Each vacuum circuit of a glass lifter needs a dial gauge that is read from above, and a four-way distributor for its hoses. One part carries both on the side of the lifter's main tube and joins them airtight.

1. Main tube: steel, 60 mm high. The gauge's axis is upright, 40 mm out from the tube's side face.
2. Gauge: G1/4 stud 11 mm long, pointing down; case 49 mm across and 35.5 mm high above its seat. It mustn't stand above the tube's top.
3. Distributor: G1/4 stud 8 mm long, screwed in from below on the same axis.
4. A second tube passes on the far side at 26.5° to the first, its face 37 mm from the gauge's axis.
5. Vacuum to 80 kPa; rain; knocks from hoses.

Quantity: 80 a year.

One threaded hole right through can serve as mount, manifold and seal at once. G1/4 is a parallel thread and doesn't seal by itself, and the gauge has only 0.5 mm to spare under the tube's top, too little for a usual washer. So both studs are set in anaerobic thread sealant, with the first turn left bare to keep the air's way clear. The two studs need 11 + 8 = 19 mm, so a 22 mm thick block keeps them 3 mm apart and leaves the air a way between. With its seat 36 mm below the tube's top, the gauge ends just under that top and is sheltered by both tubes.

The block is a 58 mm length of 40 x 25 mm flat bar in S355, milled to 36 x 22 mm, which isn't a stock size, and welded by one end to the tube. It runs 40 mm out to the axis and 18 mm past it, which leaves 11 mm of steel outside the thread and still clears the slanting tube. Sawing and plain milling give the whole outline.

G1/4 is tapped after welding, so that heat can't distort the thread, and the block is painted with its frame, the hole plugged so that the sealant meets bare steel.

The part in FreeCAD (millimetres):

```python
"""Gauge block, as mounted: z up, origin on the thread's axis at the underside. The main tube's side face lies at x = -40, its top at z = 58."""

import FreeCAD as App
import Part
from FreeCAD import Vector

TUBE = 60
GAUGE_X = 70
GAUGE_BLOCK = (58, 36, 22)
G14 = 13.16

long, wide, high = GAUGE_BLOCK
gauge_block = Part.makeBox(long, wide, high, Vector(TUBE / 2 - GAUGE_X, -wide / 2, 0))
gauge_block = gauge_block.cut(Part.makeCylinder(G14 / 2, high + 2, Vector(0, 0, -1)))

result = gauge_block
Part.show(result)
```
